Inside a robot's wrist, this shaft takes torque from a mitre gear and drives three gears of a hollow reducer.

All positions run along the shaft's axis from the wrist centre.
- Mitre gear: 35 mm bore, ground to 34.97 and shrunk on, hub from 29 to 48, with a 5 x 5 x 10 key.
- Bearings: two of 35 x 55 x 10 in the reducer's 55 mm bore, at 51.5 and 102.
- Output: three gears of 49 teeth, module 1.25, 20°, between 122 and 134, each on an axis 45 mm away.
- Ends: keep between 25 and 137, as other gears and an oil plug lie beyond.

The second bearing is fitted from the output end and must be retained. The shaft then goes into the reducer from the mitre side. Peak torque is 45 N m at about 2100 rpm, in oil. 1,500 a year.

The 45 mm axes and module 1.25 leave 2 × 45 / 1.25 - 49 = 23 teeth for the shaft. Their tips are at 31.25, so I cut them on the shaft itself: the 35 mm bearing still slides over them, and no joint is needed at that end.

The shaft is turned from 16MnCr5; its teeth are cut on a gear shaper and case-hardened. It runs from 32 to 134.

One ground diameter, 35.01, serves the mitre gear and both bearings. Between the bearings a Ø39 shoulder locates the second one, and a circlip groove at 112 holds it from behind.

Between that seat and the teeth the shaft drops to Ø25, just under the tooth roots, which gives the shaper's cutter 6.5 mm to run out. A 50 mm hob would need 15 mm, and would cut into the bearing seat. The Ø25 neck is the thinnest place. The three output gears balance each other's side forces, so torsion governs: 45,000 / 3068 mm³ = 15 MPa.

The model, in CadQuery:

```python
"""A5 input shaft."""

import math
import cadquery as cq

SNUG = 0.01  # interference of a shaft in a ball bearing (k5)
KEY_DEPTH = 3  # DIN 6885, in the shaft
PRESSURE_ANGLE, BACKLASH = math.radians(20), 0.08  # each tooth is thinned by the backlash
EDGE = 0.5

KEY_5 = (5, 5, 10)
SHIM = 1  # DIN 988; shims set the mitre gears
CLIP_SEAT, CLIP_FLOOR, CLIP_T = 35, 33, 1.5  # shaft circlip DIN 471 35 x 1.5
MITRE_BACK = 48
A5_SPACER = 2.5  # it sets the first bearing back, which leaves a land before its snap ring
A5_INPUT_BEARINGS = MITRE_BACK + SHIM + A5_SPACER, 102  # from the wrist centre
WRIST_WIDTH = 10
CORE_FRONT = 32
A5_INPUT_CLIP = A5_INPUT_BEARINGS[1] + WRIST_WIDTH

# Involute spur teeth between two heights, 20 degrees, with a tooth on +X.
MODULE, COUNT, LOW, HIGH = 1.25, 23, 122, 134
TIP = MODULE * (COUNT + 2) / 2
ROOT = MODULE * (COUNT / 2 - 1.25)
BASE = MODULE * COUNT / 2 * math.cos(PRESSURE_ANGLE)


def polar(r, angle):
    return r * math.cos(math.radians(angle)), r * math.sin(math.radians(angle))


def involute(a):
    return math.tan(a) - a


def half_angle(r):
    """Half a tooth's thickness at a radius, in degrees."""
    return math.degrees((math.pi / 2 - BACKLASH / MODULE) / COUNT + involute(PRESSURE_ANGLE) - involute(math.acos(min(1, BASE / r))))


def tooth_spaces():
    """What is cut away round the teeth; the flanks run on past the tips."""
    tip, step = TIP + 0.05, 360 / COUNT
    middle = (BASE + tip) / 2
    spaces = cq.Workplane("XY", origin=(0, 0, LOW)).circle(TIP + 2).moveTo(*polar(ROOT, -half_angle(ROOT)))
    for k in range(COUNT):
        a = k * step
        spaces = (
            spaces.lineTo(*polar(BASE, a - half_angle(BASE)))
            .threePointArc(polar(middle, a - half_angle(middle)), polar(tip, a - half_angle(tip)))
            .threePointArc(polar(tip, a), polar(tip, a + half_angle(tip)))
            .threePointArc(polar(middle, a + half_angle(middle)), polar(BASE, a + half_angle(BASE)))
            .lineTo(*polar(ROOT, a + half_angle(ROOT)))
            .threePointArc(polar(ROOT, a + step / 2), polar(ROOT, a + step - half_angle(ROOT)))
        )
    return spaces.close().extrude(HIGH - LOW)


# A turned piece along Z, with every outer corner chamfered
seat, collar, neck = (35 + SNUG) / 2, 39 / 2, 25 / 2
first, second, shoulder = A5_INPUT_BEARINGS[0] + WRIST_WIDTH, A5_INPUT_BEARINGS[1], A5_INPUT_CLIP + 3.5
blank = (
    cq.Workplane("XZ")
    .polyline([
        (0, CORE_FRONT),
        (seat - EDGE, CORE_FRONT), (seat, CORE_FRONT + EDGE), (seat, first),
        (collar - EDGE, first), (collar, first + EDGE), (collar, second - EDGE), (collar - EDGE, second),
        (seat, second), (seat, shoulder - EDGE), (seat - EDGE, shoulder),
        (neck, shoulder), (neck, LOW),
        (TIP - EDGE, LOW), (TIP, LOW + EDGE), (TIP, HIGH - EDGE), (TIP - EDGE, HIGH),
        (0, HIGH),
    ])
    .close()
    .revolve(360, (0, 0, 0), (0, 1, 0))
)

# The seat of a parallel key (width, height, length) on the +X side
keyway = (
    cq.Workplane("YZ", origin=(35 / 2 - KEY_DEPTH, 0, MITRE_BACK - 7))
    .slot2D(KEY_5[2], KEY_5[0], 90)
    .extrude(KEY_DEPTH + 0.51)
)

# A square groove, from the diameter seat to the diameter floor
groove = (
    cq.Workplane("XY", origin=(0, 0, A5_INPUT_CLIP))
    .circle(CLIP_SEAT / 2 + 0.2)
    .circle(CLIP_FLOOR / 2)
    .extrude(CLIP_T + 0.1)
)

result = blank.cut(tooth_spaces()).cut(keyway).cut(groove)
```
